This is the removable left outer wing of a 1.6 m survey drone, 400 a year. Datum: x aft of the nose, y out from the centreline, z above the belly.

The root at y = 253 continues a section with its leading edge at x = 302, z = 136 and its trailing edge at x = 584, z = 124, about 36 thick. Span may reach y = 900. Two carbon joiners enter the root: 12 mm at x = 401, z = 143.5, 150 deep, and 8 mm at x = 478, z = 138, 85 deep. A nine-pin connector sits between them at x = 436, z = 140.5, on a 3 mm plywood rib. An 8 mm tubular spar runs from y = 270 to 748, tied to the main joiner by two plywood ribs.

The aileron hinges on the top skin from (502, 373) to (438, 715) in x and y. Its 28 x 13 x 26 servo and a 44 x 26 x 7 video transmitter at y = 615 go inside; the aerial's 3 mm stem rises at (403, 621). Lift reaches 56 N at 3 g.

The carbon takes the bending, so the wing itself has to hold its section, pass 56 N of lift into the spar and stay light. Steam-moulded bead foam does that, with one slide for the holes in the root.

The chord tapers from 282 to 240 at y = 767, and a rounded tip ends at y = 800. The trailing edge is 3 thick, because beads do not fill less. All the hollows open downwards, under a cover glued on later: bays between foam ribs, with a top skin of 4. Foam stays round the joiners and the plywood ribs, where the load comes in.

Spar and joiners lie in slots that also open downwards, so that the mould's core can form them. A groove 6 wide takes the leads from the root connector to servo and transmitter. The root is recessed 7 for the connector, its flange and the rib. Behind each fixed hinge pad the foam is cut 1 mm deeper and wider, so that the aileron's pad can swing in.

The part in build123d (millimetres):

```python
"""Left wing.

Here y runs to the right: the wing is drawn as a right one at positive y and mirrored at the end, so the finished part lies at negative y. x and z are the brief's.
"""

import functools
import math
from types import SimpleNamespace
from build123d import *

GLUE = 0.1  # play of a glued seat
SEAM = 0.3  # gap round what comes off
PLY = 3
TRAILING_EDGE = 3  # of every trailing edge, as thin as beads fill
UPPER = [(0, 0), (0, 0.5), (0.17, 1.4), (0.55, 1.25), (1, 0)]
LOWER = [(0, 0), (0, 1.2), (0.11, 1.5), (0.3, 0.6), (1, 0)]
JOINT_Y = 253
STUB = [(30, 212, 700, 115, 122, 52, 17), (42, 213, 684, 115, 122, 52, 17), (52, 215, 664, 115, 122, 51, 17), (64, 222, 647, 116, 122, 49, 17), (74, 234, 636, 119, 122, 46, 17),
        (82, 248, 629, 123, 122, 43, 16), (92, 262, 622, 127, 123, 39, 14), (105, 273, 615, 131, 123, 35.5, 12), (123, 281, 609, 134, 123, 32.5, 11),
        (150, 287, 603, 135, 123, 31, 10), (185, 292, 596, 136, 123.5, 29.5, 9), (220, 297, 590, 136, 124, 28.5, 8.5), (JOINT_Y, 302, 584, 136, 124, 28, 8.5)]
DIHEDRAL = 0.03
WING = [(JOINT_Y + SEAM, 302, 584, 28, 8.5), (767, 239, 479, 23, 7)]
WING_TIP = [WING[1], (777, 242, 450, 21.5, 6.5), (786, 248, 416, 18, 5.5), (793, 257, 380, 13.5, 4.5), (798, 270, 346, 8, 3), (800, 286, 320, 3, 1.5)]
SPARS = [(401, 143.5, 14, 12, 150), (478, 138, 10, 8, 85)]  # x, z, sleeve, joiner, its depth in the outer wing
WING_SPAR_Y, WING_SPAR_SHARE, WING_SPAR_D, WING_SPAR_RISE = (270, 748), 0.28, 8, 6
PANEL_SKIN, WING_COVER = 4, (265, 772, 0.035, 0.765)
WING_BAYS = [(268, 400, 0.05, 0.25), *((y, y + 117, 0.05, 0.25) for y in (405, 527, 649)), (268, 405, 0.4, 0.745), (410, 512, 0.31, 0.7), (453, 616, 0.655, 0.745),
             (500, 580, 0.31, 0.375), (566, 596, 0.31, 0.7), (601, 650, 0.31, 0.375), (634, 766, 0.31, 0.7), (663, 766, 0.655, 0.745)]
SPAR_RIBS, SPAR_RIB_THICK = [((367, 413), 272, (130, 154.5)), ((348, 413), 395, (134.5, 156))], 6  # plywood that ties spar and main joiner: x, inner face, z
ROOT_RIB = [(387, 130), (492, 130), (492, 145), (415, 154), (387, 154)]
PLUG_X = 436
PLUG_Z = 140.5
PLUG_ROOM = (33, 20, 14)
PLUG_SET = 3
FLANGE = 1
RIB_SEAT = PLUG_SET + FLANGE + PLY
WING_GROOVE, GROOVE_WIDE = [(PLUG_X, 271), (PLUG_X, 400), (362, 505), (362, 615)], 6
RADIO_AT = (394, 615, 150)
RADIO_SIZE = (44, 26, 7)
MUSHROOM_AT = (403, 621)
STEM_D = 3
AILERON_Y, AILERON_SHARE, AILERON_HINGES, AILERON_HORN = (373, 715), 0.79, (60, 274), 170
FLAP_GAP = 0.6
HINGE_RISE = 1.3
HINGE_PAD, HINGE_PAD_THICK = [(1.5, 13), (8, 13), (10, 18), (18.5, 18)], 6
HINGE_RELIEF = 1  # below and beside a fixed pad's seat, where the moving pad swings in
HORN_AFT = 21
HORN_PIN = (-17, 12)
STIFFENER_AFT = 35
ROD_LONG = 80
SERVO_X, SERVO_Y, SERVO_THICK, SERVO_ARM = (-7, 21), (-30, -4), 13, 15  # 17 g servo about its shaft
SERVO_SOCKET_AT = (-18, -12)


def extent(limits):
    return limits[1] - limits[0]


def about(centre, size):
    return centre - size / 2, centre + size / 2


def both_sides(edge):
    """A closed outline from the points of its right half."""
    return [*((x, -y) for x, y in edge), *reversed(edge)]


def outline(points, radius=0):
    with BuildSketch() as shape:
        Polygon(*points, align=None)
        if radius:
            fillet(shape.vertices(), radius)
    return shape.sketch


def prism(sketch, z, mode=Mode.SUBTRACT, at=Plane.XY):
    """The sketch, extruded between the heights z over the plane at."""
    extrude(at.offset(z[0]) * sketch, extent(z), dir=at.z_dir, mode=mode)


def slab(x, y, z, radius=0, mode=Mode.SUBTRACT, at=Plane.XY):
    """A block between limits, with its upright corners rounded."""
    prism(outline([(x[0], y[0]), (x[1], y[0]), (x[1], y[1]), (x[0], y[1])], radius), z, mode, at)


def rounds(centres, d, z, mode=Mode.SUBTRACT, at=Plane.XY):
    """Round holes or bosses between the heights z."""
    with BuildSketch() as circles:
        with Locations(*centres):
            Circle(d / 2)
    prism(circles.sketch, z, mode, at)


def slots(places, long, wide, z, mode=Mode.SUBTRACT, at=Plane.XY):
    with BuildSketch() as ovals:
        with Locations(*places):
            SlotOverall(long, wide)
    prism(ovals.sketch, z, mode, at)


SIDE = Plane.XZ  # a side view: its height runs to the left, against y


def across(y):
    """Limits in y as heights over the side view."""
    return -y[1], -y[0]


def even(rows, count, keys):
    """Rows at even steps, on curves through the given ones that never overshoot."""
    steps = [math.hypot(b[0] - a[0], max(abs(b[k] - a[k]) for k in keys)) for a, b in zip(rows, rows[1:])]
    rates = [[(v - u) / h for u, v in zip(a, b)] for a, b, h in zip(rows, rows[1:], steps)]
    slopes = [rates[0], *([2 * p * q / (p + q) if p * q > 0 else 0 for p, q in zip(a, b)] for a, b in zip(rates, rates[1:])), rates[-1]]
    out = []
    for i in range(count):
        s, k = i * sum(steps) / (count - 1), 0
        while k < len(steps) - 1 and s > steps[k]:
            s, k = s - steps[k], k + 1
        t, h = s / steps[k], steps[k]
        out.append([(1 + 2 * t) * (1 - t) ** 2 * a + t * (1 - t) ** 2 * h * p + t * t * (3 - 2 * t) * b + t * t * (t - 1) * h * q
                    for a, b, p, q in zip(rows[k], rows[k + 1], slopes[k], slopes[k + 1])])
    return out


def aerofoil(y, nose, tail, nose_z, tail_z, above, below, curves=(UPPER, LOWER)):
    upper, lower = ([Vector(nose + (tail - nose) * s, y, nose_z + (tail_z - nose_z) * s + side * (high * h + TRAILING_EDGE / 2 * s)) for s, h in curve]
                    for curve, high, side in zip(curves, (above, below), (1, -1)))
    return Wire([Edge.make_bezier(*reversed(upper)), Edge.make_bezier(*lower), Edge.make_line(lower[-1], upper[-1])])


def ordinate(curve, share):
    """Height of a section's curve at a share of its chord."""
    low, high = 0, 1
    for _ in range(40):
        t = (low + high) / 2
        s, h = (sum(math.comb(4, i) * t ** i * (1 - t) ** (4 - i) * point[k] for i, point in enumerate(curve)) for k in (0, 1))
        low, high = (t, high) if s < share else (low, t)
    return h


def chord_z(x, y):
    """The outer wing's chord plane."""
    _, nose, tail, nose_z, tail_z, *_ = STUB[-1]
    return nose_z + (x - nose) * (tail_z - nose_z) / (tail - nose) + (y - JOINT_Y) * DIHEDRAL


def wing_row(y):
    share = (y - WING[0][0]) / (WING[1][0] - WING[0][0])
    return [a + (b - a) * share for a, b in zip(*WING)]


def wing_x(y, share):
    _, nose, tail, *_ = wing_row(y)
    return nose + share * (tail - nose)


def wing_z(x, y, side):
    """The outer wing's upper (1) or lower (-1) skin."""
    _, nose, tail, above, below = wing_row(y)
    share = (x - nose) / (tail - nose)
    return chord_z(x, y) + side * ((above * ordinate(UPPER, share) if side > 0 else below * ordinate(LOWER, share)) + TRAILING_EDGE / 2 * share)


def panel(rows, tip, height, curves):
    """A straight panel with its rounded tip."""
    main, end = (Solid.make_loft([aerofoil(y, nose, tail, height(nose, y), height(tail, y), above, below, curves) for y, nose, tail, above, below in part])
                 for part in (rows, even(tip, 5, (1, 2))))
    return main.fuse(end)


@functools.cache
def wing_skin():
    return panel(WING, WING_TIP, chord_z, (UPPER, LOWER))


def hinge_pad_plan(start=HINGE_PAD[0][0]):
    """A hinge pad, from start behind the hinge line."""
    return outline(both_sides([(start, HINGE_PAD[0][1]), *HINGE_PAD[1:]]), 1.5)


def linkage(skin, inner, outer, side, hinges, station):
    """Seats and pins of a control surface that is hinged on its upper (1) or lower (-1) skin, from inner to outer."""
    start, end = (Vector(*p, skin(*p, side)) for p in (inner, outer))
    axis = (end - start).normalized()
    aft = Vector(axis.Y, -axis.X).normalized()
    frame = Plane(start + axis * station, x_dir=aft, z_dir=aft.cross(axis) * -side)

    def depth(x, face):
        spot = frame.origin + aft * x
        return (frame.origin.Z - skin(spot.X, spot.Y, face)) * side

    def slope(x, face):
        return math.degrees(math.atan((depth(x - 8, face) - depth(x + 8, face)) / 16))

    lean = Plane(frame.location * Rot(0, slope(0, side), 0) * Rot(180, 0, 0))
    horn = Pos(HORN_AFT, 0, depth(HORN_AFT, -side)) * Rot(0, slope(HORN_AFT, -side), 0)
    pin = (horn * Pos(HORN_PIN[0], 0, HORN_PIN[1])).position
    shaft_z = depth(pin.X - ROD_LONG, -side) - SERVO_THICK / 2
    climb = math.asin((pin.Z - shaft_z - SERVO_ARM) / ROD_LONG)
    servo = frame.location * Pos(pin.X - ROD_LONG * math.cos(climb), 0, shaft_z)
    return SimpleNamespace(
        start=start, end=end, axis=axis, aft=aft, frame=frame, pivot=start + lean.z_dir * HINGE_RISE, horn=frame.location * horn, servo=servo,
        hinges=[Plane(start + axis * s, x_dir=lean.x_dir, z_dir=lean.z_dir).location for s in hinges],
        rod=servo * Pos(0, 0, SERVO_ARM) * Rot(0, -math.degrees(climb), 0),
        stiffener=Plane(frame.origin + aft * STIFFENER_AFT + frame.z_dir * depth(STIFFENER_AFT, side), x_dir=aft, z_dir=frame.z_dir).location)


AILERON = linkage(wing_z, *((wing_x(y, AILERON_SHARE), y) for y in AILERON_Y), 1, AILERON_HINGES, AILERON_HORN)
SPAR_ENDS = [Vector(x, y, chord_z(x, y) + WING_SPAR_RISE) for y in WING_SPAR_Y for x in [wing_x(y, WING_SPAR_SHARE)]]
SPAR_WAY = SPAR_ENDS[1] - SPAR_ENDS[0]
SPAR_PLANE = Plane(SPAR_ENDS[0], x_dir=SPAR_WAY, z_dir=SPAR_WAY.cross(Vector(0, 0, 1).cross(SPAR_WAY)))
FORWARD = Rot(0, 0, 180)


def flap_plan(flap, ahead, inset):
    """A control surface from above, from so far ahead of its hinge line and inset from its ends."""
    a, b = (p - flap.aft * ahead + flap.axis * (inset * way) for p, way in ((flap.start, 1), (flap.end, -1)))
    return outline([(a.X, a.Y), (a.X + 90, a.Y), (b.X + 90, b.Y), (b.X, b.Y)])


def house_flap(flap):
    """In the fixed surface: the cut-out, the seats of the hinge pads with their reliefs, and the servo's pocket."""
    prism(flap_plan(flap, FLAP_GAP, 0), (90, 200))
    pad_edge, pad_half = HINGE_PAD[0]
    for hinge in flap.hinges:
        seat = Plane(hinge * FORWARD)
        prism(hinge_pad_plan(-3), (-HINGE_PAD_THICK, 3), at=seat)
        slab((-3, pad_edge), about(0, 2 * (pad_half + HINGE_RELIEF)), (-HINGE_PAD_THICK - HINGE_RELIEF, 3), at=seat)
    servo_pocket(flap)


def servo_pocket(flap):
    servo, deep = Plane(flap.servo), (-SERVO_THICK / 2, 15)
    slab((SERVO_X[0] - GLUE, SERVO_X[1] + GLUE), (SERVO_Y[0] - GLUE, SERVO_Y[1] + 1), deep, at=servo)
    slab((SERVO_X[0] - 5.5, SERVO_X[1] + 5.5), (SERVO_Y[1] - 8, SERVO_Y[1] - 4), deep, at=servo)  # lugs
    slab((-11, 11), (SERVO_Y[1], 6), deep, 2, at=servo)  # the arm's swing
    slab((-23, 0), (SERVO_Y[0] - GLUE, 4), deep, at=servo)  # lead, plug and socket


def panel_plan(chord, inner, outer, front, rear, grow=0):
    return outline([(chord(inner, front) - grow, inner - grow), (chord(inner, rear) + grow, inner - grow), (chord(outer, rear) + grow, outer + grow), (chord(outer, front) - grow, outer + grow)], 5)


def hollow_panel(skin, chord, cover, bays, webs=()):
    """The seat of a panel's lower cover, and the bays between its ribs; foam stays round each of the webs (limits in x and y)."""
    with BuildPart(mode=Mode.PRIVATE) as seat:
        prism(panel_plan(chord, *cover, GLUE), (90, 200), Mode.ADD)
        add(Pos(0, 0, PANEL_SKIN) * skin, mode=Mode.SUBTRACT)
    with BuildPart(mode=Mode.PRIVATE) as hollows:
        for bay in bays:
            prism(panel_plan(chord, *bay), (90, 200), Mode.ADD)
        for web in webs:
            slab(*((low - PANEL_SKIN, high + PANEL_SKIN) for low, high in web), (90, 200), PANEL_SKIN)
        add(Pos(0, 0, -PANEL_SKIN) * skin, mode=Mode.INTERSECT)
    for room in (seat, hollows):
        add(room.part, mode=Mode.SUBTRACT)


def left_hand(part, plane=Plane.XZ):
    with BuildPart() as left:
        add(mirror(part, plane, mode=Mode.PRIVATE))
    return left.part


def radio_pocket():
    slab((WING_GROOVE[-1][0] - 4, RADIO_AT[0] + RADIO_SIZE[0] / 2 + 1), about(RADIO_AT[1], RADIO_SIZE[1] + 2), (110, RADIO_AT[2]), 2)


def spar_rib_seats(bottom=None):
    for x, y, z in SPAR_RIBS:
        slab((x[0] - GLUE, x[1] + GLUE), (y - GLUE / 2, y + SPAR_RIB_THICK + GLUE / 2), (bottom or z[0], z[1]))


@functools.cache
def outer_wing():
    with BuildPart() as wing:
        add(wing_skin())
        house_flap(AILERON)
        root = WING[0][0]
        prism(outline(ROOT_RIB, 3), across((root - 1, root + RIB_SEAT)), at=SIDE)
        slab(about(PLUG_X, PLUG_ROOM[0]), (root, root + PLUG_ROOM[1]), about(PLUG_Z, PLUG_ROOM[2]))
        for x, z, _, joiner, deep in SPARS:
            rounds([(x, z)], joiner + GLUE, across((root, root + deep)), at=SIDE)
            slab(about(x, joiner + 2 * GLUE), (WING_SPAR_Y[0], root + deep), (110, z))
        webs = [*((about(x, joiner), (root, root + deep)) for x, _, _, joiner, deep in SPARS), *((x, (y - PANEL_SKIN, y + SPAR_RIB_THICK + PANEL_SKIN)) for x, y, _ in SPAR_RIBS)]
        hollow_panel(wing_skin(), wing_x, WING_COVER, WING_BAYS, webs)
        slab((-1, SPAR_WAY.length + 1), about(0, WING_SPAR_D + GLUE), (-12, WING_SPAR_D / 2), at=SPAR_PLANE)
        spar_rib_seats(110)
        slab(about(SERVO_SOCKET_AT[0], GROOVE_WIDE), (0, 24), (-SERVO_THICK / 2, 15), at=Plane(AILERON.servo))  # from the bay to the servo's socket
        with BuildPart(mode=Mode.SUBTRACT):  # groove for the leads of servo and radio
            for a, b in zip(WING_GROOVE, WING_GROOVE[1:]):
                way = Vector(b) - Vector(a)
                slots([Pos((Vector(a) + Vector(b)) / 2) * Rot(0, 0, math.degrees(math.atan2(way.Y, way.X)))], way.length + GROOVE_WIDE, GROOVE_WIDE, (110, 160), Mode.ADD)
            split(bisect_by=chord_plane(5), keep=Keep.BOTTOM)
        radio_pocket()
    return wing.part


def chord_plane(rise=0):
    origin = Vector(0, 0, chord_z(0, 0) + rise)
    along, out = Vector(1, 0, chord_z(1, 0) - chord_z(0, 0)), Vector(0, 1, DIHEDRAL)
    return Plane(origin, x_dir=along, z_dir=along.cross(out))


with BuildPart() as wing:
    add(outer_wing())
    rounds([MUSHROOM_AT], STEM_D + GLUE, (140, 180))

result = left_hand(wing.part)
```
